- Holds the drive of a humanoid robot's second wrist bend, and carries the actuator that turns the hand.
- Datum: the bend axis is x; the hand lies toward −z.
- Drive: body 53.96 diameter; flange 66, seated at x = 26, with four M3 screws on a 60 circle at 45° and a 3 mm dowel at y = 30, standing out 6.
- Lid: 67 diameter, seated at x = −30, two M3 screws at y = ±29.5.
- Hand actuator: 56 diameter, against z = −38; four M3 screws at x, y = ±17 reach 6 mm in.
- Five wires run from the drive's board at x = −20 to the actuator at (−22.5, 0, −38).
- A fork surrounds it: cheeks at x = ±34, crotch 37 above the axis. Swing ±90°.
- Peak torques: 30 N m from the drive, 24 N m from the actuator. Motor heat must get out.
- 40 a year.

The part is a housing and a bracket at once, so I mill it in one piece from 7075-T6, which also conducts the motor's heat. A 54 mm bore runs right through. The outside is 67 across, level with the lid, and the 6.5 mm wall has room for the M3 threads. It clears the fork's crotch by 3.5 mm.

Below, the round flares into a flat foot of 56 × 58 mm for the actuator. Under the bore only 11 mm of metal is left, but at y = ±17 there are 17 mm, so the actuator's threads stay clear of the bore. The 24 N m puts 24 / (4 × 0.024) = 250 N on each screw.

An 18 mm square opening through the foot, from x = −26 to −8, lets the wires drop straight to the actuator. Nine grooves over the top, 1.6 wide and at most 1.3 deep, add a little cooling surface. They lie between x = −20 and 13.6, because the tapped holes end at −23 and 18.

The part in CadQuery (millimetres):

```python
"""Wrist drum."""

import math
import cadquery as cq

WRIST_NECK = 38
LEAD_IN = 0.4
PITCH = {2: 0.4, 2.5: 0.45, 3: 0.5, 4: 0.7, 5: 0.8, 6: 1.0, 8: 1.25}
DOWEL_PLAY = 0.02
DOWEL_PROUD = 6
DOWEL_SLOT = 0.5  # the dowel that clocks a joint has so much more room toward the pilot or dowel that centres it
FLANGE_PIN = 3
FLANGE, RIM, BODY, FLANGE_PCD, FLANGE_SCREW = 66, 7, 54, 60, 3  # the small drive
LID = 3
ROLL_PCD = 48
GAP = 34

WRIST_R = FLANGE / 2 + 0.5
WRIST_ENDS = (LID + 1 - GAP, GAP - 1 - RIM)
RIBS, RIB_GROOVE, RIB_ROOT, RIB_DROP = range(-20, 16, 4), 1.6, WRIST_R + 0.2, 1.5  # the grooves fade out toward the foot


def tapped(face, points, d, length, grip):
    """Blind tapped holes below a face, with the tap drill running on."""
    pitch = PITCH[d]
    depth = length + 2 * pitch - grip
    thread = cq.Workplane(face).pushPoints(points).circle(d / 2).extrude(-depth)
    drill = cq.Workplane(face).pushPoints(points).circle((d - pitch) / 2).extrude(-depth - 2 * pitch)
    return thread.union(drill)


def square(pcd):
    """Four points on a bolt circle, at 45 degrees to the axes."""
    a = pcd / 2 * math.sqrt(0.5)
    return [(a, a), (-a, a), (-a, -a), (a, -a)]


def wrist_drum_outline(low, half, r=7, v=-25):
    """The round drum, running through hollows of radius r into a straight foot."""
    u = half + r
    t = math.atan2(-v, u) - math.acos((WRIST_R + r) / math.hypot(u, v))
    side, drop = WRIST_R * math.cos(t), -WRIST_R * math.sin(t)
    start = (u - r * math.cos(t), v + r * math.sin(t))
    middle = (u - r * math.cos(t / 2), v + r * math.sin(t / 2))
    return (
        cq.Workplane("YZ", origin=(WRIST_ENDS[0], 0, 0))
        .moveTo(side, drop)
        .threePointArc((0, WRIST_R), (-side, drop))
        .lineTo(-start[0], start[1])
        .threePointArc((-middle[0], middle[1]), (-half, v))
        .lineTo(-half, low)
        .lineTo(half, low)
        .lineTo(half, v)
        .threePointArc(middle, start)
        .close()
    )


drum = wrist_drum_outline(-WRIST_NECK, 29).extrude(WRIST_ENDS[1] - WRIST_ENDS[0])

# Cooling ribs
groove = (
    cq.Workplane("YZ")
    .circle(WRIST_R + 1)
    .extrude(RIB_GROOVE)
    .cut(cq.Workplane("YZ").center(0, -RIB_DROP).circle(RIB_ROOT).extrude(RIB_GROOVE))
    .cut(cq.Workplane("YZ").center(0, -21).rect(80, 38).extrude(RIB_GROOVE))
)
for x in RIBS:
    drum = drum.cut(groove.translate((x, 0, 0)))

# Pilot bore with a lead-in chamfer, tapped holes and dowel slot for the drive's flange
back, front = WRIST_ENDS
drum = drum.cut(
    cq.Workplane("XY")
    .polyline([
        (front, 0),
        (front, BODY / 2 + LEAD_IN),
        (front - LEAD_IN, BODY / 2),
        (back, BODY / 2),
        (back, 0),
    ])
    .close()
    .revolve(360, (0, 0, 0), (1, 0, 0))
)
flange_face = cq.Plane(origin=(front, 0, 0), xDir=(0, 1, 0), normal=(1, 0, 0))
flange_grip = RIM - FLANGE_SCREW
drum = drum.cut(tapped(flange_face, square(FLANGE_PCD), FLANGE_SCREW, flange_grip + 2 * FLANGE_SCREW, flange_grip))
pin = FLANGE_PIN + DOWEL_PLAY
drum = drum.cut(
    cq.Workplane(flange_face)
    .center(FLANGE_PCD / 2, 0)
    .slot2D(pin + DOWEL_SLOT, pin)
    .extrude(-DOWEL_PROUD - 0.5)
)

# Lid holes
lid_face = cq.Plane(origin=(back, 0, 0), xDir=(0, 1, 0), normal=(-1, 0, 0))
lid_r = FLANGE_PCD / 2 - 0.5
drum = drum.cut(tapped(lid_face, [(lid_r, 0), (-lid_r, 0)], 3, 8, LID))

# Opening and tapped holes in the foot
drum = drum.cut(
    cq.Workplane("XY", origin=(-17, 0, -WRIST_NECK))
    .rect(18, 18)
    .extrude(WRIST_NECK - 20)
    .edges("|Z")
    .fillet(4.5)
)
foot_face = cq.Plane(origin=(0, 0, -WRIST_NECK), xDir=(1, 0, 0), normal=(0, 0, -1))
drum = drum.cut(tapped(foot_face, square(ROLL_PCD), 3, 30, 24))

result = drum
```
